Two wafer pods stand next to each other on a vehicle's deck, with a gap of about 18 mm between them. A guard in the gap must keep a pod that is set down crooked from hitting its neighbour.

- It stands on a 6 mm plate with two countersunk 5.5 holes, 60 apart along the gap, to be screwed from below.
- The pods' undersides lie about 20 above the plate.
- It may be pushed sideways, across the gap, with a pod's full weight: 120 N at its top.
- The pods are plastic and must not be scratched; nothing may flake off or trap dirt.
- Twelve a year, without special tooling.

A bent rod gives two feet, a smooth top and no edges, so I bend a hoop from 10 mm stainless 304 and polish it. It needs no coating that a pod could rub off.

The rod leaves about 4 mm to each pod. The hoop's top is 95 above the plate, so it overlaps the pods by some 75 mm. Its legs stand 60 apart, and the bends have a radius of 18 on the centre line.

Each foot has an M5 thread, 12 deep, for a screw from below. This is also the rod's weakest section. With 120 N across the hoop, each leg sees 60 x 95 = 5,700 N mm. The threaded rod's section modulus is 92 mm³, which gives 62 MPa, well below the steel's yield of about 200. The screw, 5 from the foot's edge, takes 5,700 / 5 = 1,140 N, which an M5 holds easily.

The part in FreeCAD (millimetres):

```python
"""Middle hoop."""

import math

import FreeCAD as App
import Part
from FreeCAD import Vector

PITCH = {3: 0.5, 4: 0.7, 5: 0.8, 6: 1, 8: 1.25, 10: 1.5, 12: 1.75, 20: 1.5}
TAP_DRILL = {3: 2.5, 4: 3.3, 5: 4.2, 6: 5, 8: 6.8, 10: 8.5, 12: 10.2, 20: 18.5}
HOOP_SPAN = 60
MIDDLE_HOOP_H = 90
HOOP_D = 10
HOOP_R = 18


def drilled(shape, spots, d, depth):
    holes = [Part.makeCylinder(d / 2, depth, spot) for spot in spots]
    return shape.cut(holes)


def tapped(shape, spots, m, depth):
    """Blind threads, with the tap drill's hole beyond them."""
    shape = drilled(shape, spots, m, depth)
    return drilled(shape, spots, TAP_DRILL[m], depth + 2.5 * PITCH[m])


high = MIDDLE_HOOP_H
x = HOOP_SPAN / 2
bend_x = x - HOOP_R
bend_z = high - HOOP_R
mid = HOOP_R * math.sqrt(0.5)

feet = [Vector(-x, 0, 0), Vector(x, 0, 0)]
left = [Vector(-x, 0, bend_z), Vector(-bend_x - mid, 0, bend_z + mid), Vector(-bend_x, 0, high)]
right = [Vector(bend_x, 0, high), Vector(bend_x + mid, 0, bend_z + mid), Vector(x, 0, bend_z)]

path = Part.Wire([
    Part.LineSegment(feet[0], left[0]).toShape(),
    Part.Arc(*left).toShape(),
    Part.LineSegment(left[2], right[0]).toShape(),
    Part.Arc(*right).toShape(),
    Part.LineSegment(right[2], feet[1]).toShape(),
])
profile = Part.Wire([Part.makeCircle(HOOP_D / 2, feet[0])])
rod = path.makePipeShell([profile], True, False)
rod = tapped(rod, feet, 5, 12)

result = rod
Part.show(result)
```
